- Rear half of a tilting camera case on a toy drone. It shuts the camera in and closes round the trunnions on which the case turns.
- Datum: the tilt axis, in the joint plane of the halves; y up, z forward.
- Front half at the joint: 18.6 x 13.4 mm, centred at y = -0.5, corners 2.7 mm, walls 1.1 mm. Drums of 10 mm diameter reach 12.5 mm either side. Pilot holes of 1 mm at x = ±6.3, y = -0.5.
- Camera module: its rear face is at z = 3.5 and must be pressed forward. A flat ribbon, up to 6 mm wide, leaves at y = 1.2.
- Trunnions: 3 mm journals. A 6 x 1 mm O-ring on a 6.25 mm collar lies in the outer 1.3 mm of each drum and needs 22 % squeeze.
- Fixed keys, 1.2 mm thick, reach 2.9 mm rearward from the axis and must stop the case at level.
- The case tilts from level to 90° nose down. A fixed plate is 10 mm above the axis, and a fixed wall 10.3 mm behind it.
- Need: 300,000 a year.

This half must match the front one, so the outline, walls and drums follow it, in ABS. What remains free is the depth and the inside.

The depth is 6 mm. When the camera tilts, the upper rear corner, at y = 6.2, then swings √(6² + 6.2²) = 8.6 mm from the axis and clears the plate above. The lower one, at y = -7.2, swings √(6² + 7.2²) = 9.4 mm from it and clears the wall behind. The rear edges are rounded by 0.9 mm.

The half drums have a seat of 3.9 mm radius, which squeezes the ring to 0.78 mm. It flares toward the joint, so closing the case doesn't nip the rubber. Inside it, each web has a quarter opening below the axis. Its upper edge meets the key at level.

Two wells of 2.5 mm take the heads of the 1.2 mm screws, close to the joint, so short screws do. A central rib presses the module forward through a foam pad. If it reached to z = 3.5, it would only touch the module, with no squeeze, and any tolerance would leave the camera loose. So it ends at z = 3, and squeezes the 1 mm pad to 0.5 mm. The pad, 6 x 3 mm, is glued to the module's back at y = -2, below the ribbon. Lips above and below, with 0.08 mm play, line up the halves. The ribbon leaves by a slot of 6.4 x 1.2 mm.

The model, in CadQuery:

```python
"""Camera back."""

import math
import cadquery as cq

RIB = 1.1  # walls, ribs and lips
DRAFT = 0.7
SMALL_CLEAR = 1.5
SMALL_WELL = 2.5
CASE_W = 18.6
CASE_H = 13.4
CASE_R = 2.7
CASE_BACK = 6
LENS_DROP = 0.5
DRUM_R = 5
DRUM_X = 12.5
MODULE_Z = (3.5, 8.5)
PAD_GAP = 0.5  # between rib and module, for a foam pad of 1
TRUNNION_R, KEY_W, KEY_R, CASE_SCREW_X = 1.5, 1.2, 3, 6.3
RING_SEAT = 1.3
SIDES = (1, -1)


def tan(degrees):
    return math.tan(math.radians(degrees))


def rib(x0, x1, y0, y1, z0, z1, angle=DRAFT):
    """A drafted block that has these sizes at z0, leaning in toward z1 (out, if the angle is negative)."""
    if angle < 0:
        grow = abs(z1 - z0) * tan(-angle)
        return rib(x0 - grow, x1 + grow, y0 - grow, y1 + grow, z1, z0, -angle)
    return (
        cq.Workplane("XY", origin=((x0 + x1) / 2, (y0 + y1) / 2, z0))
        .rect(x1 - x0, y1 - y0)
        .extrude(z1 - z0, taper=angle)
    )


def block(x0, x1, y0, y1, z0, z1):
    return cq.Workplane("XY").box(x1 - x0, y1 - y0, z1 - z0, centered=False).translate((x0, y0, z0))


def post(x, y, d, z0, z1):
    """A round post or hole of diameter d at z0, widening with the draft down to z1."""
    high = z0 - z1
    cone = cq.Solid.makeCone(d / 2, d / 2 + high * tan(DRAFT), high, cq.Vector(x, y, z0), cq.Vector(0, 0, -1))
    return cq.Workplane(obj=cone)


def pair(shape):
    """A feature of the +x side, and its mirror image."""
    return shape.union(shape.mirror("YZ"))


def case_outline(wall=0):
    return cq.Sketch().rect(CASE_W - 2 * wall, CASE_H - 2 * wall).vertices().fillet(CASE_R - wall)


def case_body(wall=0):
    """The rear half of the case with its half drums; with a wall, the room in it."""
    end = DRUM_X - (wall + RING_SEAT if wall else 0)
    drum = (
        cq.Workplane("YZ")
        .circle(DRUM_R - wall)
        .extrude(15, both=True)
        .intersect(rib(-end, end, -8, 8, 0, -8))
    )
    return (
        cq.Workplane("XY", origin=(0, -LENS_DROP, 0))
        .placeSketch(case_outline(wall))
        .extrude(wall - CASE_BACK, taper=1)
        .union(drum)
    )


def key_way():
    """The eye for a trunnion, and the quadrant through which its key swings."""
    plane = cq.Workplane("YZ", origin=(DRUM_X - RING_SEAT - 2, 0, 0))
    quadrant = (
        plane.polyline([(KEY_W / 2, KEY_W / 2), (-5, KEY_W / 2), (-5, -5), (KEY_W / 2, -5)])
        .close()
        .extrude(3)
    )
    swing = plane.circle(KEY_R + 0.2).extrude(3).intersect(quadrant)
    return pair(swing.union(plane.circle(TRUNNION_R + 0.1).extrude(3)))


def ring_seat():
    """The mouths of the drums, which close on the O-rings; they flare at the seam, so that they do not nip them."""
    r, floor = DRUM_R - RIB, DRUM_X - RING_SEAT
    bore = cq.Workplane("YZ").circle(r).extrude(20).union(rib(0, 20, -r - 0.25, r + 0.25, 0, -1.5, 20))
    return pair(bore.intersect(rib(floor, DRUM_X + 1, -8, 8, 0, -8)))


part = case_body().faces("<Z").edges().fillet(0.9)
part = (
    part.cut(case_body(RIB))
    .cut(key_way())
    .cut(ring_seat())
    .cut(block(-3.2, 3.2, 0.6, 1.8, -CASE_BACK, 0))
)

part = part.union(pair(post(CASE_SCREW_X, -LENS_DROP, SMALL_WELL + 1.8, 0, 0.5 - CASE_BACK)))
screw_holes = (
    cq.Workplane("XY")
    .pushPoints([(side * CASE_SCREW_X, -LENS_DROP) for side in SIDES])
    .circle(SMALL_CLEAR / 2)
    .extrude(-2)
)
part = part.cut(pair(post(CASE_SCREW_X, -LENS_DROP, SMALL_WELL, -1.1, -CASE_BACK))).cut(screw_holes)

# rib that holds the module forward through its foam pad; lips that set the halves to each other
part = part.union(rib(-2.5, 2.5, -2.6, -1.5, MODULE_Z[0] - PAD_GAP, 0.5 - CASE_BACK, -0.55))
for side in SIDES:
    edge = side * (CASE_H / 2 - RIB - 0.08) - LENS_DROP
    part = part.union(block(-4, 4, *sorted((edge, edge - side * RIB)), 0, 1.2))
    part = part.union(rib(-4, 4, *sorted((edge + side * 0.5, edge - side * RIB)), 0, 0.5 - CASE_BACK, -0.55))

result = part
```
